This part lines the left side of a crawler's open middle bay, where hoses move. It also closes the flank above the deck, where the side plate ends.

Datum: vehicle centre lengthwise (rearward positive), ground level, and the side plate's inner face. The lining's visible face must run straight from 2 mm off the plate at -84 to 10 mm off at +117, in line with the flank shell. The shell's underside is a shallow arc, 166.7 mm high at -84 and 153.8 mm at +117; its end wall is at 114.5. A crossbar fills the space up to 66 mm high ahead of -53.5. The belly seal's top is at 54 mm. A bulkhead starts at 66; behind it stay above 131 mm, so that the deck can lift.

The plate has an M3 thread at -49/88 (length/height), and holes for M3 x 10 screws from outside, through 6 mm, at 51/80 and 51/142. A motor plug needs a 14 mm passage at 56.5/99. Only rubbing hoses load it. We build 20 a year.

A wedge with a curved top and a stepped lower edge would waste most of a milled block, and 20 a year does not pay for a mould. I print it in PETG, solid, lying on the flat face that meets the side plate.

The thickness grows from 2 to 10 mm, and the fastenings follow it. At the rear screws it is 7.4 mm, room for heat-set M3 inserts in blind holes, so the face toward the hoses stays unbroken there. At the front it is only 3.4 mm, too thin for an insert 4 mm long. A countersunk screw goes through from the bay instead, with its head just below the surface.

The edges keep 0.3 mm from the shell, the crossbar and the bulkhead. The lower edge is at 54.5 mm, clear of the belly seal. Behind the bulkhead the part continues only above 131.3 mm. The plug's passage is a plain 14 mm hole.

The model, in FreeCAD:

```python
"""Left liner.

x runs rearward from the vehicle's centre and z up from the ground. y runs from the vehicle's centreline, with the
left side negative: the side plate's inner face is at y = -84.
"""

import math
import FreeCAD as App
import Part
from FreeCAD import Vector

LEFT = -1
CLEARANCE = {3: 3.4}
SINK = 2.24  # countersunk head over thread diameter, ISO 10642

NOSE, NOSE_R = (-147, 110), 60  # centre and radius of the flank's round front end
CROWN_R = 2560
FLANK_IN = 84
FLANK_END = 117
LEDGE = ((-84, 82), (FLANK_END, 74))  # the bay narrows toward the rear
WALL = 2.5
GAP = 0.3
PLATE_T = 6
PLATE_LOW = 54
PLATE_HIGH = 124.8
PLATE_OUT = FLANK_IN + PLATE_T
SHEET_T = 3
FOAM_GAP = 2
DECK_LOW = PLATE_HIGH + FOAM_GAP
DECK_TOP = DECK_LOW + SHEET_T
BULKHEADS, BULKHEAD_T = (70, 176), 8
BAY_FRONT = BULKHEADS[0] - BULKHEAD_T / 2
DECK_LIFT = 1.2
EAVES = DECK_TOP + DECK_LIFT + GAP
BAR_X = -66
BAR_W = 25
BAR_H = 12
PLUG_HOLE = 14
LEAD_HOLE = (56.5, 99)
LINER_SCREWS = [(-49, 88)]  # M3, countersunk, pointing outward
LINER_REAR_SCREWS = [(51, 80), (51, 142)]  # M3, pointing inward into heat-set inserts

CROWN = (NOSE[0], NOSE[1] + NOSE_R - CROWN_R)


def crown_point(x, inset):
    """The point at x on the flank's crown, moved in by the inset."""
    return Vector(x, 0, CROWN[1] + math.sqrt((CROWN_R - inset) ** 2 - (x - CROWN[0]) ** 2))


side = LEFT
outward, inward = Vector(0, side, 0), Vector(0, -side, 0)

(x0, y0), (x1, y1) = LEDGE
bar_end, bar_top = BAR_X + BAR_W / 2 + GAP, PLATE_LOW + BAR_H + GAP
inset = WALL + GAP
rear = x1 - inset

# Wedge between the side plate and the bay
plan = Part.makePolygon([
    Vector(x0, side * FLANK_IN, 0),
    Vector(x0, side * y0, 0),
    Vector(x1, side * y1, 0),
    Vector(x1, side * FLANK_IN, 0),
    Vector(x0, side * FLANK_IN, 0),
])
wedge = Part.Face(plan).extrude(Vector(0, 0, 200))

# Side view, under the crown
front_top, rear_top = crown_point(x0, inset), crown_point(rear, inset)
edges = Part.makePolygon([
    front_top,
    Vector(x0, 0, bar_top),
    Vector(bar_end, 0, bar_top),
    Vector(bar_end, 0, PLATE_LOW + 0.5),
    Vector(BAY_FRONT - GAP, 0, PLATE_LOW + 0.5),
    Vector(BAY_FRONT - GAP, 0, EAVES),
    Vector(rear, 0, EAVES),
    rear_top,
]).Edges
crown = Part.Arc(rear_top, crown_point((x0 + rear) / 2, inset), front_top).toShape()
profile = Part.Face(Part.Wire(edges + [crown]))
liner = wedge.common(profile.extrude(outward * PLATE_OUT))

cutters = [Part.makeCylinder(PLUG_HOLE / 2, PLATE_OUT, Vector(LEAD_HOLE[0], 0, LEAD_HOLE[1]), outward)]

for x, z in LINER_SCREWS:
    seat = Vector(x, side * (FLANK_IN - 3), z)
    r, sink_r = CLEARANCE[3] / 2, round(SINK * 3, 2) / 2
    cutters.append(Part.makeCylinder(r, 3 + 1, seat, outward))
    cutters.append(Part.makeCone(sink_r, r, sink_r - r, seat, outward))
    cutters.append(Part.makeCylinder(7 / 2, 8, seat + inward * 8, outward))

# Blind holes, each ending in the drill's point
for x, z in LINER_REAR_SCREWS:
    r, depth = (3 + 1) / 2, 4.75
    mouth = Vector(x, side * FLANK_IN, z)
    hole = Part.makeCylinder(r, depth, mouth, inward)
    point = Part.makeCone(r, 0, 0.6 * r, mouth + inward * depth, inward)
    cutters.append(hole.fuse(point))

for cutter in cutters:
    liner = liner.cut(cutter)

result = liner.removeSplitter()
Part.show(result)
```
